The robot's lidar, 92 mm across, 40 mm high and 230 g, hangs upside down through a 94 mm hole in a level steel plate. This part holds it there. A technician must be able to take out lidar and bracket upward without removing the covers.

Take the lidar's axis at the plate's top face as datum.
- The lidar's base is level with that face. It has four M3 threads on a 50 mm square, and its lead leaves at the centre.
- Covers hide the plate from above, except behind a line 73 mm behind the axis. There the plate runs on as a tongue 64 mm wide, to 92 mm behind the axis. Two M4 press nuts sit in it, 83 mm behind the axis and 20 mm to each side.
- Room: 57 mm to each side, 80 mm ahead, 95 mm behind, 50 mm up to the underside of the covers.

The scan must stay level. Jolts reach three times the lidar's weight. Yearly need: 500.

Only the strip behind the 73 mm line can be reached, so that is where the screws go. The bracket is one flat plate that lies on the steel plate and spans its hole, with a tongue running back into the open.

The main part is 104 mm wide, which leaves 5 mm of bearing on each side of the 94 mm hole. The weight therefore rests on the rim all round and the scan stays parallel to the plate; the two M4 screws, 83 mm behind the axis, only hold the bracket down. Even at three times its weight the lidar pulls with just 7 N.

2 mm DC01 is enough for that. It is laser-cut and zinc-plated, with no bend that could tilt the lidar. Four 3.4 mm holes take the lidar's screws, and a 24 mm hole lets its lead out. The corners are rounded, so it slides under the covers without catching.

The part in build123d (millimetres):

```python
"""Lidar bracket. Lies on the steel plate; its tongue is screwed down where the covers leave it open.

The origin is on the robot's axis at the plate's top face, 150 behind the lidar's axis; +y points backward."""

from build123d import *

SHEET = 2
CLEAR = {3: 3.4, 4: 4.5, 5: 5.5, 6: 6.6, 8: 9}  # ISO 273 clearance holes
LIDAR_D = 92
LIDAR_Y = -150
LIDAR_SCREW_PITCH, LIDAR_BRACKET_SCREWS = 50, [(-20, -67), (20, -67)]  # the lidar's four threads, and the two screws in the tongue
LIDAR_TONGUE_W, LIDAR_TONGUE_Y = 64, -58
FAR = 1500  # longer than the robot, for cuts through all


def shifted(points, by):
    return [(x + by[0], y + by[1]) for x, y in points]


def mirrored(half):
    return [*half, *[(-u, *rest) for u, *rest in reversed(half) if u]]


def outline(corners, plane=Plane.XY, grow=0):
    """A closed outline with rounded corners."""
    with BuildSketch(plane) as sketch:
        with BuildLine():
            Polyline(*[corner[:2] for corner in corners], close=True)
        make_face()
        for u, v, radius in (corner for corner in corners if len(corner) > 2):
            fillet(sketch.vertices().sort_by_distance((u, v, 0))[0], radius)
        if grow:
            offset(amount=grow, kind=Kind.INTERSECTION)
    return sketch.sketch


def drill(plane, points, diameter, depth=None):
    """Holes from the plane along its normal, or through all."""
    with BuildSketch(plane) as holes:
        with Locations(*points):
            Circle(diameter / 2)
    extrude(holes.sketch, amount=depth or FAR, both=not depth, mode=Mode.SUBTRACT)


LIDAR_HOLES = [(a * LIDAR_SCREW_PITCH / 2, b * LIDAR_SCREW_PITCH / 2) for a in (-1, 1) for b in (-1, 1)]

half, tongue = LIDAR_D / 2 + 6, LIDAR_TONGUE_W / 2
with BuildPart() as bracket:
    extrude(outline(mirrored([(half, LIDAR_Y - half, 20), (half, LIDAR_Y + half, 15), (tongue, LIDAR_TONGUE_Y, 8)])), amount=SHEET, dir=(0, 0, 1))
    drill(Plane.XY, LIDAR_BRACKET_SCREWS, CLEAR[4])
    drill(Plane.XY, shifted(LIDAR_HOLES, (0, LIDAR_Y)), CLEAR[3])
    drill(Plane.XY, [(0, LIDAR_Y)], 24)

result = bracket.part
```
